One end of a crane's rope drum must be closed and joined to its drive. The drum's shell is 508 mm outside and 448 mm inside, and carries 18 mm rope. The bought coupling has a flange of 400 mm with two flats 360 mm apart, six M16 bolts on a 360 mm circle, and a round pilot of 279.9 mm; its flange should seat 20 mm beyond the shell's end. It turns the drum with 13.5 kN m, at most 24, and bears about 26 kN of rope pull. Twenty are needed a year.

The drive's torque should not hang on six bolts. The disc therefore has a pocket 10 mm deep with two flats, 360.1 mm apart, which grip the flange's own flats. A bore of 280 mm centres the pilot and carries the rope pull.

It is cut from 30 mm S355, a weldable steel, and butt-welded to the shell. The pocket is milled and the bore finished to size after that, so welding cannot pull the seat out of line, or close the bore on the pilot, which has only 0.1 mm of play. Under it 20 mm remain, all of it thread for the M16 bolts.

The outside is 590 mm, which makes a rim 41 mm high over the shell and keeps an 18 mm rope from running off the end.

Four 9 mm holes in that rim, outside the shell, hold the disc for machining.

The part in CadQuery (millimetres):

```python
"""Coupling disc. z = 0 is the middle of its thickness: the shell ends at z = -15, and the flange seats at z = 5."""

import cadquery as cq

CLAMP_HOLE = 9
DISC_D = 590
DISC_T = 30
DISC_POCKET = 10
BARREL_FLANGE_D = 400
BARREL_FLATS = 360
BARREL_PILOT = 280
BARREL_PCD = 360


def drum_disc(bore):
    """It is butt-welded to the end of the shell, stands out as its rim."""
    return (
        cq.Workplane("XY")
        .circle(DISC_D / 2)
        .circle(bore / 2)
        .polarArray((DISC_D - 40) / 2, 45, 360, 4)
        .circle(CLAMP_HOLE / 2)
        .extrude(DISC_T / 2, both=True)
    )


def coupling_seat():
    """Its two flats take the hoist's torque off the bolts."""
    return (
        cq.Workplane("XY", origin=(0, 0, DISC_T / 2 - DISC_POCKET))
        .circle(BARREL_FLANGE_D / 2 + 2)
        .extrude(DISC_POCKET)
        .intersect(cq.Workplane("XY").box(BARREL_FLATS + 0.1, DISC_D, 2 * DISC_T))
        .edges("|Z")
        .fillet(12)
    )


result = (
    drum_disc(BARREL_PILOT)
    .faces(">Z")
    .workplane(origin=(0, 0, 0))
    .polarArray(BARREL_PCD / 2, 30, 360, 6)
    .hole(16)
    .cut(coupling_seat())
)
```
